Turns air pressure into a push on one jaw of a small gripper. Datum: middle of the cylinder, x outward along its axis.

- Cylinder: 8 mm H7, whole to x = 6.05, then widening. A second piston faces this one across x = 0, where a 2 mm air inlet enters from the side.
- Jaw: a flat, greased face of anodised aluminium. It touches the piston near x = 7.0 at rest, leaning 5°, and leans 16° after 2.0 mm of travel. Its stop comes at 2.4 mm and 18°.
- Seal: O-ring 5 × 1.5, soft, which must stay in the whole bore and clear of the inlet.
- Force: 30 N outward at 6 bar. Only about 3 N brings the piston back, so drag must stay low.
- Temperature: -10 to 70 °C.
- Quantity: 3,000 a year.

With 3 N for the return, sliding drag governs. Acetal slides well and turns cleanly, grooved and parted in one chucking. At 7.88 mm it has 0.12 mm of clearance; warming by 50 °C takes up about 0.04 mm.

The groove is 5.4 mm across, which leaves 1.3 mm for the 1.5 mm cord: a light squeeze. It starts 1 mm from the inner end, so the seal clears the inlet at rest and is still in the whole bore at 2.4 mm of travel.

The outer end is a dome of 4 mm radius, centred 2.9 mm from the inner end. The jaw's thrust points at that centre, which stays inside the bore, so it does not cock the piston. Beyond the dome a 25° cone clears the jaw's face at 18°.

The length of 6.9 mm stops just short of the other piston, and a 0.2 mm boss keeps room for air between them.

The part in build123d (millimetres):

```python
"""Piston, drawn along Z from its inner end. Z points outward, as x does in the cylinder; at rest the inner end stands at x = 0.12."""

from math import cos, radians, sin, tan
from build123d import *

LEAD = 0.3                  # chamfer round the rim of the inner end
PISTON_D = 7.88             # still free in the anodised bore at 80 C
PISTON_L = 6.9              # the jaws reach their stops before the pistons meet
DOME_R = 4                  # small, so that the jaw's thrust passes through the guided length; slides 1.5 mm, greased
DOME_SLOPE = 25             # the dome runs out in a cone that clears the jaw
BOSS_D = 3                  # keeps the inlet open
BOSS_L = 0.2
GROOVE_Z = 1
GROOVE_W = 1.9              # groove for an O-ring 5 x 1.5, ISO 3601
GROOVE_D = 5.4              # squeezes it lightly, for little drag, yet by more than its cord and the piston stray


def corner(sketch, at):
    return sketch.vertices().sort_by_distance(at)[0]


DOME_RIM = (DOME_R * sin(radians(DOME_SLOPE)), PISTON_L - DOME_R * (1 - cos(radians(DOME_SLOPE))))
SKIRT_Z = DOME_RIM[1] - (PISTON_D / 2 - DOME_RIM[0]) * tan(radians(DOME_SLOPE))

r = PISTON_D / 2
with BuildPart() as piston:
    with BuildSketch(Plane.XZ) as profile:
        with BuildLine():
            Polyline((0, PISTON_L), (0, 0), (BOSS_D / 2, 0), (BOSS_D / 2, BOSS_L), (r, BOSS_L), (r, SKIRT_Z), DOME_RIM)
            RadiusArc(DOME_RIM, (0, PISTON_L), -DOME_R)
        make_face()
        chamfer(corner(profile, (r, BOSS_L)), LEAD)
        with Locations((GROOVE_D / 2, GROOVE_Z)):
            Rectangle(r, GROOVE_W, align=Align.MIN, mode=Mode.SUBTRACT)
    revolve(axis=Axis.Z)

result = piston.part
```
